This piece mounts the motor that turns a robot arm about its base, and lets a fitter set the belt to a measured tension.

Datum: the motor's axis at its mounting face, y toward the gear. The motor has a 60 mm square face, a 50 mm pilot 2.5 mm high, and four 5.5 mm holes on a 70 mm circle at 45 degrees; its screws come from the motor's side. It weighs 1.55 kg and hangs below. The gear's axis is at y = 53.9. The base offers posts with M5 threads at (±39, −2.2) and (±55, 18.8), which bear on the far side from the motor.

The motor must move at least 1.5 mm each way along y. The belt pulls 254 N at peak, 14 mm above the motor's face. The casting's wall is 90 mm from the gear's axis. We build 1,200 a year; indoors, 0 to 45 °C.

A flat plate does the whole job, so it is laser cut from S235, tapped in a jig and zinc plated. It is 5 mm thick, which gives the motor's M5 screws one diameter of steel thread without nuts.

The middle has a 50.3 mm hole for the pilot. The four post holes are slots, 5.5 mm wide, with 2 mm of travel each way along the belt. The front corners are 88 mm from the gear's axis and come to the wall just at the end of that travel, beyond the 1.5 mm asked for.

Two 5 mm eyes at (±39, 17) take the hooks of a force gauge. The fitter pulls the plate to the belt's tension and tightens the screws while it is held. Friction then keeps it there: 4 × 5 kN × 0.15 = 3 kN against 254 N. The wide ears reach out to the posts, and the rest of the outline stays close to the motor's square.

The model, in FreeCAD:

```python
"""J1 motor plate."""

import FreeCAD as App
import Part
from FreeCAD import Vector
from math import acos, atan2, cos, hypot, pi, radians, sin, sqrt


def ring(pcd, count, first=0.0, centre=(0, 0)):
    """The places of a bolt circle."""
    turns = [radians(first + 360 * k / count) for k in range(count)]
    return [(centre[0] + pcd / 2 * cos(t), centre[1] + pcd / 2 * sin(t)) for t in turns]


def grid(us, vs):
    return [(u, v) for u in us for v in vs]


def toward(start, angle, length):
    return start[0] + length * cos(radians(angle)), start[1] + length * sin(radians(angle))


def stadium(a, b, d):
    return [(*a, d / 2), (*b, d / 2)]


CLEAR = {2.5: 2.9, 3: 3.4, 4: 4.5, 5: 5.5}
SERVO_400 = {"pilot": 50, "pcd": 70, "screw": 5, "plate": 5}
GT_5_WIDE = {"pitch": 5}


def belt_drive(belt, length, small, large, angle):
    """A stock belt on two pulleys: the motor lies at that angle from the gear, as far as the belt's length puts it."""
    r, big = (teeth * belt["pitch"] / 2 / pi for teeth in (small, large))
    free = length - pi * (r + big)
    centres = (free + sqrt(free ** 2 - 8 * (big - r) ** 2)) / 4
    return {"angle": angle, "motor": toward((0, 0), angle, centres)}


DRIVE_1 = belt_drive(GT_5_WIDE, 255, 22, 36, -90)
J1_PLATE_SCREWS = grid((-39, 39), (-56,)) + grid((-55, 55), (-35,))


def outline(circles):
    """The face that a string wraps round circles (u, v, r), taken anticlockwise."""
    pairs = list(zip(circles, circles[1:] + circles[:1]))
    normals = [atan2(b[1] - a[1], b[0] - a[0]) - acos((a[2] - b[2]) / hypot(b[0] - a[0], b[1] - a[1])) for a, b in pairs]

    def on(c, t):
        return Vector(c[0] + c[2] * cos(t), c[1] + c[2] * sin(t), 0)

    edges = []
    for (a, b), t, after in zip(pairs, normals, normals[1:] + normals[:1]):
        turn = (after - t) % (2 * pi)
        edges.append(Part.LineSegment(on(a, t), on(b, t)).toShape())
        edges.append(Part.Arc(on(b, t), on(b, t + turn / 2), on(b, t + turn)).toShape())
    return Part.Face(Part.Wire(edges))


def rounds(height, d, places=((0, 0),)):
    """Round holes up from z = 0."""
    return [Part.makeCylinder(d / 2, height, Vector(u, v, 0)) for u, v in places]


def motor_plate(servo, circles, screws, screw, angle, eyes):
    """The motor's face lies on z = 0; the slots run along the belt, 2 each way. A force gauge pulls it by the two eyes while the screws are tightened."""
    thickness = servo["plate"]
    up = Vector(0, 0, thickness)
    plate = outline(circles).extrude(up)
    holes = rounds(thickness, servo["pilot"] + 0.3)
    for at in screws:
        holes.append(outline(stadium(toward(at, angle, -2), toward(at, angle, 2), CLEAR[screw])).extrude(up))
    holes += rounds(thickness, servo["plate"], eyes)
    # motor screws
    holes += rounds(thickness, servo["screw"], ring(servo["pcd"], 4, 45))
    return plate.cut(holes)


def about(centre, places):
    return [(u - centre[0], v - centre[1]) for u, v in places]


circles = [(24.5, -24.5, 6), (55, 16, 7), (55, 22, 7), (24.5, 24.5, 6), (-24.5, 24.5, 6), (-55, 22, 7), (-55, 16, 7), (-24.5, -24.5, 6)]

result = motor_plate(SERVO_400, circles, about(DRIVE_1["motor"], J1_PLATE_SCREWS), 5, DRIVE_1["angle"], grid((-39, 39), (17,)))
Part.show(result)
```
